A carbon brush has to slide straight toward a motor's commutator for its whole life, and pass its current on. Design the channel it slides in. Distances are from the shaft axis, along the brush.

- Commutator surface at 14 mm, turning; stay at least 1.5 mm clear.
- Carbon: 6.5 x 10.5 mm in section with 0.4 mm chamfers, 28 mm long when new and 6 mm when worn out. New, its back end is at 41.5 mm.
- Behind a new carbon sits its spring, which packs solid at 10.4 mm and needs at least 2 mm of play. A brass cap soldered to the channel's outer end closes it in.
- A spring blade presses on one of the narrow sides with about 12 N and takes off 5.6 A.
- A plastic case, moulded to suit, grips the outside; it can give up 8.5 x 12.5 mm.
- Commutator friction drags the carbon sideways, and the carbon gets hot.
- 400,000 a year.

The channel must conduct, take solder and let hot carbon slide, which brass does and bare plastic does not. C260 strip, 0.4 mm thick, is blanked and folded into a box in one die.

Inside it is 6.7 x 10.7 mm, so the carbon has 0.1 mm a side: free to follow the commutator without tilting much. Inner corners of 0.4 mm radius match the carbon's chamfers. Outside it measures 7.5 x 11.5 mm.

The box starts at 16 mm, 2 mm off the commutator. A carbon worn to 6 mm ends at 19.5 mm and still has 3.5 mm in the guide. The outer end is at 55.1 mm, which leaves 13.6 mm for the spring behind a new carbon.

The folded edges meet with a 0.2 mm seam in the middle of one narrow side. The blade bears on the opposite side, which is unbroken.

The part in build123d (millimetres):

```python
"""Brush guide."""

from build123d import *

CASE_END = 57.5
CASE_WALL = 1.8
CARBON = (28, 6.5, 10.5)
BRASS, GUIDE_FROM, GUIDE_SEAM, TERMINAL = 0.4, 16, 0.2, 0.6
GUIDE_Y, GUIDE_Z = CARBON[1] / 2 + 0.1 + BRASS, CARBON[2] / 2 + 0.1 + BRASS
GUIDE_END = CASE_END - CASE_WALL - TERMINAL

with BuildPart() as guide:
    with BuildSketch(Plane.YZ.offset(GUIDE_FROM)):
        RectangleRounded(2 * GUIDE_Y, 2 * GUIDE_Z, 2 * BRASS)
        RectangleRounded(2 * (GUIDE_Y - BRASS), 2 * (GUIDE_Z - BRASS), BRASS, mode=Mode.SUBTRACT)
        with Locations((0, GUIDE_Z)):
            Rectangle(GUIDE_SEAM, 3 * BRASS, mode=Mode.SUBTRACT)
    extrude(amount=GUIDE_END - GUIDE_FROM)

result = guide.part
```
